A paving clamp rests on the stones through height-adjustable discs. Each disc has a square stem, which a spindle moves up and down in a fixed housing. Design the housing; heights count from the axis of the beam that carries it.
- Beam: 40 mm square tube, butting against one side and joined for good.
- Stem: 23 mm square. Its top travels from 2 mm below the axis to 63 mm above.
- The spindle's thrust plate closes the top of the housing. A collar under it needs 15 mm of height inside.
- An M6 screw, 31 mm below the axis and opposite the beam, enters a slot in the stem and ends its travel. It turns in a nut that is welded to the outside of the housing.
- The disc's upper face rises to 87 mm below the axis.
- Load: 1.5 kN upright. Wet sand. 600 a year.

A square stem in a square tube cannot turn with its spindle, so stock tube does the whole job. I take 30 x 30 x 3 mm in S235, ordered with its inside weld seam removed and sawn to 121 mm. Its 24 mm inside leaves the stem 0.5 mm on each side, enough for a stem that is set by hand and gets dirty. A seam left inside can stand 1 mm high, which would take up all of that play and jam the stem.

The length follows from the travel. The tube reaches 80 mm above the beam's axis; with the stem at its highest, the collar still has room under the thrust plate. It reaches 41 mm below the axis, so the stem is held over 39 mm even at its lowest.

The only machining is a 6.6 mm hole in one wall, 10 mm above the lower end, for the travel screw. It lies below the beam and on the far side, away from that weld. The open lower end lets sand and water out.

The part in CadQuery (millimetres):

```python
"""Support tube. Its lower end lies on z = 0, 41 mm below the beam's axis, and the beam joins its +x side.

DISC_TUBE_Z and DISC_KEY_Z are heights over a level 218 mm below that axis.
"""

import cadquery as cq

DISC_TUBE = (30, 3)
DISC_TUBE_Z = (177, 298)
DISC_KEY_Z = 187
CLEAR = {6: 6.6, 8: 9, 10: 11, 12: 13, 16: 17}

size, wall = DISC_TUBE
length = DISC_TUBE_Z[1] - DISC_TUBE_Z[0]

bore = (
    cq.Workplane("XY")
    .box(size - 2 * wall, size - 2 * wall, length, centered=(True, True, False))
    .edges("|Z")
    .fillet(wall)
)

key_hole = (
    cq.Workplane("YZ", origin=(0, 0, DISC_KEY_Z - DISC_TUBE_Z[0]))
    .circle(CLEAR[6] / 2)
    .extrude(-size)
)

result = (
    cq.Workplane("XY")
    .box(size, size, length, centered=(True, True, False))
    .edges("|Z")
    .fillet(2 * wall)
    .cut(bore)
    .cut(key_hole)
)
```
